This plate closes the front of a toy robot's head and carries its two eyes. Datum is the centre of the head's front rim, which reaches 25.5 mm to each side, 15.7 mm up and 14.5 mm down; inside, the opening is 47.8 mm wide. On the centre line, 3.3 mm behind the rim, a vertical 2.2 mm screw passes between two bosses that stand 2.0 mm apart, and it is the only fastener available. A battery holder begins 5.9 mm behind the rim. The eyes are two tubes with a bore of 19.0 mm for their first 2.6 mm, then tapering from 17.8 to 15.8 mm at their 12.5 mm length. They press on at 12.5 mm to each side and 2 mm below datum. Children will pull at them. The yearly number is 60,000.

One screw has to hold the whole plate, so I give it a tongue 8 mm wide and about 2 mm thick, which the bosses clamp. It has a 2.4 mm hole for the screw and ends 0.1 mm short of the holder. Two pads behind the plate stand 0.3 mm inside the head's walls and centre it.

The plate matches the rim, 51 by 30.2 mm, and is 3 mm deep with a 1.6 mm front skin. For each eye a low seat, 2.5 mm high, has six crush ribs 19.09 mm across that grip the tube's bore. A domed eyeball with a 1.6 mm wall bulges inside each tube and clears its taper.

It is ABS from a two-plate mould. The hollows open to the rear, and only the screw hole crosses that direction, so it takes one side core.

The model, in build123d:

```python
"""Face plate."""

from functools import cache
from math import cos, radians, sin, sqrt, tan
from build123d import *

def polar(radius, angle, centre=(0, 0)):
    return centre[0] + radius * cos(radians(angle)), centre[1] + radius * sin(radians(angle))


WALL = 1.6
DRAFT, LEAST_DRAFT = 0.7, 0.5
GRIP = 2.5
FIRM = 0.09
SCREW_HOLE = 2.4
HEAD_FRONT = -14.5
HEAD_HALF = 25.5
HEAD_TOP = 15.7
HEAD_BOTTOM = -14.5
FACE_DEPTH = 3
HEAD_SCREWS = (-11.2, 19.6)
TONGUE = 2
EYE_Y = 12.5
EYE_Z = -2
EYE_SEAT = 19


def outline(points):
    """A polygon; a third number rounds its corner."""
    ends = []
    for before, (x, y, *radius), after in zip(points[-1:] + points[:-1], points, points[1:] + points[:1]):
        p = Vector(x, y)
        a, b = ((Vector(*q[:2]) - p).normalized() for q in (before, after))
        half = radians(a.get_angle(b)) / 2
        ends.append([p + a * (radius[0] / tan(half)), p + (a + b).normalized() * radius[0] * (1 / sin(half) - 1), p + b * (radius[0] / tan(half))] if radius else [p])
    edges = []
    for here, there in zip(ends, ends[1:] + ends[:1]):
        edges += [Edge.make_three_point_arc(*here)] if len(here) > 1 else []
        edges.append(Edge.make_line(here[-1], there[0]))
    face = Face(Wire(edges))
    return face if face.normal_at().Z > 0 else -face


def disc(at, d):
    return Face(Wire.make_circle(d / 2, Plane((*at, 0))))


def rectangle(x0, x1, y0, y1, *radius):
    return outline([(x, y, *radius) for x, y in ((x0, y0), (x1, y0), (x1, y1), (x0, y1))])


def hexagon(at, flats):
    return outline([polar(flats / sqrt(3), 60 * k, at) for k in range(6)])


def inset(face, by):
    return Face(face.outer_wire().offset_2d(-by, Kind.INTERSECTION)) if by else face


def prism(sketch, z0, z1, draft=DRAFT):
    """The sketch, true to size at z0, drawn to z1 with draft."""
    solids = []
    for face in sketch.faces():
        solid = Solid.extrude(Pos(0, 0, z0) * face, (0, 0, z1 - z0))
        walls = [f for f in solid.faces() if abs(f.normal_at().Z) < 0.5]
        solids.append(solid.draft(walls, Plane((0, 0, z0), z_dir=(0, 0, z1 - z0)), draft) if draft else solid)
    return solids[0] if len(solids) == 1 else Compound(solids)


def pad(sketches, z0, z1, draft=DRAFT, mode=Mode.ADD):
    add([prism(sketch, z0, z1, draft) for sketch in (sketches if isinstance(sketches, list) else [sketches])], mode=mode)


def pocket(sketches, z0, z1, draft=DRAFT):
    """Opens at z0 and narrows toward its floor at z1."""
    pad(sketches, z0, z1, draft, Mode.SUBTRACT)


def post(sketch, z0, z1, draft=LEAST_DRAFT, lead=0.25):
    """A pin that something turns or hangs on, with a lead-in at its tip z1."""
    solid = prism(sketch, z0, z1, draft)
    add(solid.chamfer(lead, None, solid.edges().group_by(Axis.Z)[-1 if z1 > z0 else 0]))


def rounded(solid, radius, along=None):
    """Rounds the edges of the solid's top face; along picks those that run in one direction."""
    edges = solid.edges().group_by(Axis.Z)[-1]
    return solid.fillet(radius, edges.filter_by(along) if along else edges)


def face_shell():
    """Drawn with the head's top along Y and its front along Z."""
    with BuildPart() as face:
        shape = rectangle(-HEAD_HALF, HEAD_HALF, HEAD_BOTTOM, HEAD_TOP, 3.2)
        add(rounded(prism(shape, 0, FACE_DEPTH, 2), 1))
        pocket(inset(shape, WALL + 0.4), 0, FACE_DEPTH - WALL)
        with Locations((-EYE_Y, EYE_Z), (EYE_Y, EYE_Z)):
            post((disc((0, 0), EYE_SEAT + FIRM) & hexagon((0, 0), EYE_SEAT - 0.3)).face(), FACE_DEPTH, FACE_DEPTH + GRIP, 0, 0.15)  # six crush ribs
            add(Pos(0, 0, 1.5) * Solid.make_sphere(8.6, angle1=20))
            add(Pos(0, 0, 1.5) * Solid.make_sphere(8.6 - WALL, angle1=15), mode=Mode.SUBTRACT)
            pocket(disc((0, 0), EYE_SEAT - 2 * WALL), 0, FACE_DEPTH + 0.9)
        # The tongue that the head's front screw clamps, and pads that centre the face in the head
        pad(rectangle(-4, 4, -TONGUE / 2 - 0.04, TONGUE / 2 + 0.04), FACE_DEPTH - 1, HEAD_FRONT - HEAD_SCREWS[0] - 2.5, LEAST_DRAFT)
        pad([rectangle(way * (HEAD_HALF - WALL - 1.7), way * (HEAD_HALF - WALL - 0.3), -5, 5) for way in (-1, 1)], FACE_DEPTH - 1, -2)
    return face.part


@cache
def make_face_plate():
    with BuildPart() as face:
        add(face_shell())
        add(tongue_hole(), mode=Mode.SUBTRACT)
    return face.part


def tongue_hole():
    return Solid.make_cylinder(SCREW_HOLE / 2, 42, Plane((0, -TONGUE, HEAD_FRONT - HEAD_SCREWS[0]), z_dir=(0, 1, 0)))


result = make_face_plate()
```
